Each corner of a die casting machine's base stands on a block that lifts it off a workshop floor wet with oil and water; 120 are needed a year. The block carries a foot plate of 150 × 215 mm, 12.7 mm thick, with its underside 100 mm above the floor, and from that plate's middle the hollow frame leg above, with 6.35 mm walls, reaches 68 mm inward and 27 mm outward across the 150, and 82 mm toward the machine's nearer end and 98 mm the other way. An 18 mm anchor hole, 50 mm outward and 50 mm toward the same end, must stay open down to the floor, and on uneven ground two diagonal corners may alone carry the machine and its zinc, an estimated 2,100 kg: 2,100 × 9.81 / 2 = 10.3 kN each.

The job is a fixed height, a wide footing and a free anchor hole. A short length of S235 I-beam gives all three with two saw cuts. No standard rolled beam has this height and width, so it is ordered laser-welded from flats, 100 mm high; no face needs machining, and it welds to the foot plate.

The beam is 115 mm wide. Set 1 mm inside the foot plate's inner edge, it ends 41 mm outward of the plate's middle, just where the anchor hole begins. Its web then stands within 4 mm of the leg's middle. At 210 mm long it leaves 2.5 mm of foot plate at each end for the weld.

The weakest place is the 8 mm top flange under the leg's inner wall, 45 mm from the 7 mm web. With half the load there, and no help from the foot plate, it sees 5,150 × 45 / (180 × 8² / 6) = 121 N/mm². S235 yields at 235. Paint keeps off rust.

The model, in OpenSCAD:

```openscad
// Riser. Origin on the floor under the beam's middle, 16.5 mm inward of the foot plate's middle;
// x runs along the beam, toward the machine's ends, and z up.

$fn = 96;

riser_w = 115;
riser_h = 100;
riser_l = 210;
riser_web = 7;
riser_flange = 8;

toe = riser_w / 2;
web = riser_web / 2;

// Right half of the I section, from the bottom up
half = [
    [toe, 0],
    [toe, riser_flange],
    [web, riser_flange],
    [web, riser_h - riser_flange],
    [toe, riser_h - riser_flange],
    [toe, riser_h]
];

// A section in (y, z), extruded along x
module prism_x(section, start, end) {
    translate([start, 0, 0])
        rotate([90, 0, 90])
            linear_extrude(height = end - start)
                polygon(section);
}

prism_x(
    concat(half, [for (i = [len(half) - 1 : -1 : 0]) [-half[i][0], half[i][1]]]),
    -riser_l / 2,
    riser_l / 2
);
```
